A pallet carrier's chassis has a flat box on top: two steel plates, 88 mm apart, held by upright ribs. This part is the rib that runs across. Datum: the carrier's middle line and the lower plate's top face.

- Two lengthwise ribs, 4 thick, cross it at 167.5 either side of the middle. They are slotted from their top edge down to half height.
- It is welded to both plates; at some places the lower plate is cut away within 140 of the middle.
- Supports under the box: webs at 167.5 and walls at 361 either side.
- Load: 1 kN at the middle from a pallet's centre runner; the outer runners stand at 350, almost over the walls.
- Cables run fore and aft through the box, in bundles up to 50 high, on both sides of each lengthwise rib.
- The lower plate ends 394 from the middle.
- 1200 a year.

The rib must hold two plates apart, cross two others and let cables through. A flat laser-cut plate of S235 does this without bending: 760 x 88 x 4 mm.

Slots 4.3 wide open downward to half height, so the rib drops onto the lengthwise ribs and stands square for welding.

Four windows, 56 high, pass the cables. They leave 16 mm above and below, a 20 mm post at the middle and 48 mm of full plate round each crossing, where the webs push up.

Where the lower plate is missing, the rib works alone. Half of the 1 kN crosses a 134 mm window as shear, 250 N in each strip. The strip bends with 250 x 67 = 16.8 N m, and 4 x 16²/6 = 171 mm³ gives 98 MPa. The bending of the whole rib adds about 17 MPa, and the sum stays well under the yield of 235. Corners of radius 20 shorten the real span further.

The model, in build123d:

```python
"""Cross rib."""

import math
from build123d import *

DECK_Z = 320
DECK_T = 8
SKIN = 2
SLOT_Z = 210
WEB_Y = 165
WEB_T = 5
MID_Z = SLOT_Z + SKIN
MID_T = 4
TOP_T = 8
TOP_Z, BAY_Z = DECK_Z - DECK_T - TOP_T, MID_Z + MID_T
RIB_T = 4
RIB_Y = 380
RIB_EDGE = 16
SIGNS = (-1, 1)
CUT = Mode.SUBTRACT


def outline(points, r=0, radii=None):
    """A polygon with corners of radius r; radii gives single corners another."""
    turning = sum(a[0] * b[1] - b[0] * a[1] for a, b in zip(points, points[1:] + points[:1]))
    with BuildSketch() as sketch:
        Polygon(*(points if turning > 0 else points[::-1]), align=None)
        for k, point in enumerate(points):
            if radius := (radii or {}).get(k, r):
                fillet(min(sketch.vertices(), key=lambda v: math.dist((v.X, v.Y), point)), radius)
    return sketch.sketch


def window(x0, x1, y0, y1, r=0):
    return outline([(x0, y0), (x1, y0), (x1, y1), (x0, y1)], r)


def cut_out(face, sketch, depth):
    extrude(face * sketch, amount=depth, dir=-face.z_dir, mode=CUT)


half = RIB_Y
crossings = [s * (WEB_Y + WEB_T / 2) for s in SIGNS]
bays = [(s * a, s * b) for a, b in ((10, 144), (192, 356)) for s in SIGNS]
from_top = False

height = TOP_Z - BAY_Z
with BuildPart() as plate:
    extrude(Plane.XZ * window(-half, half, 0, height), amount=RIB_T / 2, both=True)
    face = Plane.XZ.offset(RIB_T / 2)
    for x in crossings:
        cut_out(face, window(x - RIB_T / 2 - 0.15, x + RIB_T / 2 + 0.15, height / 2, height + 1 if from_top else -1), RIB_T)
    for x0, x1 in bays:
        cut_out(face, window(x0, x1, RIB_EDGE, height - RIB_EDGE, 20), RIB_T)

result = plate.part
```
